Background: a welding torch hangs on a slotted bracket, and the bracket is carried by a shaft that sets the torch's angle. The block joins the two. 400 a year.

Datum: the shaft's axis, and the shoulder on the shaft that the block seats against.
- Shaft beyond the shoulder: 9.98 mm in diameter, 12.7 mm long, with an M5 thread in its end and a flat 4 mm from the axis, on the side away from the bracket.
- An M5 button-head screw, 2.75 mm high, with a 15 x 1 mm washer draws the block on to the shoulder. Neither may stand out of the block's end.
- A friction washer, 19 mm across, bears on the block's face round the shoulder.
- The bracket lies on a plane 14 mm from the axis. Two M5 screws in its upright slot hold it, 4.5 mm above and 20.5 mm below the axis. They reach 5 mm into the block.
- Joint torque: 4 N m, with no play, since play shows in the weld.
- Spatter and heat from the arc.

The shaft joint decides this part. It must carry 4 N m without play, so the block has a reamed 10 mm bore, is clamped endwise on the shoulder, and has an M5 set screw pressing on the shaft's flat. The set screw has 5 mm of thread between the block's outside and the bore.

The block is milled from S235 and zinc-plated. Steel gives the short M5 threads enough strength.

It is 17 mm wide. A recess 15.5 mm across and 4 mm deep leaves the washer's seat 13 mm from the shoulder, 0.3 mm beyond the shaft's end, so the screw clamps the block and not the shaft. Washer and head together are 3.75 mm high and stay inside.

The bracket's threads are blind, 6.3 mm deep. The upper one lies over the bore, and this depth leaves about 1.7 mm of metal between the drilled hole and the bore. The upper and lower edges of the side away from the bracket have 2.5 mm chamfers.

The model, in CadQuery:

```python
"""Swivel block. x runs along the shaft's axis from the middle of the block's width, with the shoulder at x = 8.5; y is up, z toward the bracket."""

import cadquery as cq

SCREW, PITCH = 5, 0.8  # ISO metric coarse
LEAD_IN = 0.3  # chamfer at the mouth of a reamed bore
GEAR_BORE = 10
BLOCK_W, BLOCK_Y, BLOCK_Z, BLOCK_SCREWS_Y = 17, (-28, 11), (-10, 14), (4.5, -20.5)
END_RECESS = (15.5, 4)
SHAFT_FLAT = 4
THREAD_DEPTH = 6.3

# blind tapped hole for a bracket screw, with its mouth at the origin
core = SCREW - PITCH
core_depth = THREAD_DEPTH + 1.7 * PITCH
screw_hole = (
    cq.Workplane("XZ")
    .polyline([
        (0, 0),
        (SCREW / 2, 0),
        (SCREW / 2, -THREAD_DEPTH),
        (core / 2, -THREAD_DEPTH),
        (core / 2, -core_depth),
        (0, -core_depth - 0.3 * core),
    ])
    .close()
    .revolve(360, (0, 0, 0), (0, 1, 0))
)

holder = (
    cq.Workplane("XY")
    .box(BLOCK_W, BLOCK_Y[1] - BLOCK_Y[0], BLOCK_Z[1] - BLOCK_Z[0], centered=False)
    .translate((-BLOCK_W / 2, BLOCK_Y[0], BLOCK_Z[0]))
    .edges("|X and <Z")
    .chamfer(2.5)
)

# shaft
holder = (
    holder.faces(">X")
    .workplane(origin=(0, 0, 0))
    .cskHole(GEAR_BORE, GEAR_BORE + 2 * LEAD_IN, 90)
)

# bracket screws
for y in BLOCK_SCREWS_Y:
    holder = holder.cut(screw_hole.translate((0, y, BLOCK_Z[1])))

# set screw
holder = (
    holder.faces("<Z")
    .workplane(origin=(0, 0, 0))
    .hole(SCREW, -BLOCK_Z[0] - SHAFT_FLAT)
)

# end recess
holder = holder.faces("<X").workplane(origin=(0, 0, 0)).hole(*END_RECESS)

result = holder
```
